Some wall panels of a welding cabin have a steel sheet 740 mm wide and 2 mm thick that would drum and dent, so an upright stiffener is wanted down the middle of its inner side. It fits between two level rails whose facing edges are 1175 mm apart, is joined to both rails and to the sheet, and may stand up to 52 mm into the room before it passes the wall's inner line. Take a person leaning on it at half height with 500 N as the load; the panel is painted as a whole, and 120 stiffeners go into a year's cabins.

A closed tube is stiff for its weight and leaves no ledge for weld dust. I use 30 × 20 × 2 mm box tube in S235, sawn to 1175 mm, with a 30 mm side against the sheet. That gives a broad seat for stitch welds, and the rib stands only 20 mm into the room.

Leaning with 500 N at half height gives 500 × 1.175 / 4 = 147 N m. The tube's section modulus is about 1020 mm³, so the stress is about 145 MPa, below the 235 MPa at which the steel yields. It bends by about 8 mm and springs back, and the sheet welded to it lowers both figures.

Welding both ends to the rails closes the tube. A 4 mm hole in the face toward the room, 50 mm from one end, lets hot air out while the last weld is made. So near the end it costs no strength that matters.

The part in build123d (millimetres):

```python
"""Wall rib."""

from functools import cache
from build123d import *

WALL_H = 2500
RAIL_H = 50
TUBE_WALL = 2
RIB_W, RIB_T = 30, 20
CUT = Mode.SUBTRACT


def hollow(plane, w, h, wall, r=None):
    """Section of a rectangular tube, with corners of two walls' radius."""
    r = r or 2 * wall
    with BuildSketch(plane) as section:
        RectangleRounded(w, h, r)
        RectangleRounded(w - 2 * wall, h - 2 * wall, r - wall, mode=CUT)
    return section.sketch


def facing(way, *point):
    """A place at the point, with its z along that way."""
    return Pos(*point) * {"+X": Rot(0, 90, 0), "-X": Rot(0, -90, 0), "+Y": Rot(-90, 0, 0), "-Y": Rot(90, 0, 0), "+Z": Rot(0, 0, 0), "-Z": Rot(180, 0, 0)}[way]


@cache
def make_wall_rib():
    with BuildPart() as tube:
        extrude(hollow(Plane.XY, RIB_W, RIB_T, TUBE_WALL), WALL_H / 2 - 1.5 * RAIL_H)
        with Locations(facing("+Y", 0, RIB_T / 2, RAIL_H)):
            Hole(4 / 2, TUBE_WALL)  # vent
    return tube.part


result = make_wall_rib()
```
